This part stops leaves at a gutter's outlet and leads the water into a downpipe below.

Take the top of the gutter's floor, at the centre of the outlet, as datum. The floor is 3 mm thick with a 76 mm hole. A wall rises 44 mm from the centre on one side, and 60 mm on the other; the gutter is 81 mm deep. Two screws stand in the floor towards the farther wall, 48 and 49 mm from the centre, with sealing washers 9 mm across under their heads. The pipe has a bore of 76.4 mm and its upper end lies 10.7 mm below the datum. On site the gutter may be set up to 35 mm higher above the pipe, and the two must still overlap. The pipe leans by 0.3°.

The bore should be at least 65 mm. The gutter lies level and should run dry. Sealant will be used at the floor. Expect sun, frost and wet leaves, and a yearly clean by hand. Quantity: 1,500 a year.

A cage above the floor and a spigot below it can be one injection moulding in PVC, which stands the wet and needs no coat.

The spigot is 75.6 mm across at the floor and 60 mm long. It lies 49 mm in the pipe, and 14 mm with the gutter 35 mm higher. Its wall, 2.4 to 3.6 mm thick, leaves a bore of at least 68 mm. The flange is 85 mm across, so it has 4.5 mm of land around the hole for sealant and clears the near wall by 1.5 mm. The nearer screw sets this size: its washer's edge lies 43.5 mm from the centre, which leaves 1 mm beside the flange. A flange 87 mm across would have 5.5 mm of land but no room there, so a squeezed washer or a screw slightly off its place could keep it from lying flat on its sealant.

The cage is a cone 46 mm high with six ribs 8 mm wide. Because it narrows upward, the two mould halves can shut on its slope and form the windows without slides; 0.6° of draft frees the part. The windows are narrower than the 65 mm bore, which is the price of stopping leaves. Two notches 10 mm wide cut through the 3 mm flange, so water at floor level can still drain.

The part in CadQuery (millimetres):

```python
"""Leaf catcher. Sealed into the gutter's floor. Its spigot slides in the downpipe, which also catches what seeps past the seal."""

from math import asin, cos, pi, radians, sin, tan
import cadquery as cq

SPIGOT = 75.6
SPIGOT_L = 60
CATCHER_T = 3
DRAFT = 0.6
CATCHER_R, CATCHER_NOTCH, CAGE_R, CAGE_H, CAGE_EYE, RIBS, RIB = 42.5, 10, 16, 46, 9, 6, 8  # the flange clears the nearer screw's washer by 1


def window(z, grow):
    """The outline of a window between two ribs at height z, grown on all sides."""
    inner, outer, half_rib = CAGE_R + CATCHER_T - grow, CATCHER_R + grow, RIB / 2 - grow
    middle = pi / RIBS

    def at(radius, angle):
        return radius * cos(angle), radius * sin(angle)

    a, b = asin(half_rib / inner), asin(half_rib / outer)
    return (
        cq.Workplane("XY", origin=(0, 0, z))
        .moveTo(*at(inner, a))
        .lineTo(*at(outer, b))
        .threePointArc(at(outer, middle), at(outer, 2 * middle - b))
        .lineTo(*at(inner, 2 * middle - a))
        .threePointArc(at(inner, middle), at(inner, a))
        .close()
        .val()
    )


SPIGOT_TAPER = SPIGOT_L * tan(radians(DRAFT))
CATCHER_BORE = [(SPIGOT / 2 - CATCHER_T, -SPIGOT_L), (SPIGOT / 2 - CATCHER_T - SPIGOT_TAPER, CATCHER_T),
                (CAGE_R - CATCHER_T / 2, CAGE_H - CATCHER_T), (CAGE_EYE, CAGE_H - CATCHER_T), (CAGE_EYE, CAGE_H)]

outline = [(SPIGOT / 2 - SPIGOT_TAPER, -SPIGOT_L), (SPIGOT / 2, 0), (CATCHER_R, 0), (CATCHER_R, CATCHER_T),
           (SPIGOT / 2, CATCHER_T), (CAGE_R, CAGE_H), *reversed(CATCHER_BORE)]
section = (
    cq.Sketch()
    .polygon(outline + outline[:1])
    .vertices(cq.selectors.NearestToPointSelector((*CATCHER_BORE[2], 0)))
    .fillet(CATCHER_T / 2)
)
part = cq.Workplane("XZ").placeSketch(section).revolve(360, (0, 0, 0), (0, 1, 0))

# windows between the ribs
opening = cq.Workplane(
    obj=cq.Solid.makeLoft([window(CATCHER_T, 0), window(CATCHER_T + CAGE_H, CAGE_H * tan(radians(DRAFT)))])
)
for i in range(RIBS):
    part = part.cut(opening.rotate((0, 0, 0), (0, 0, 1), i * 360 / RIBS))

# two notches in the flange let the gutter run dry
part = part.cut(
    cq.Workplane("XY").rect(CATCHER_NOTCH, 2 * CATCHER_R + RIB).extrude(2 * CATCHER_T, taper=-DRAFT)
)

result = part
```
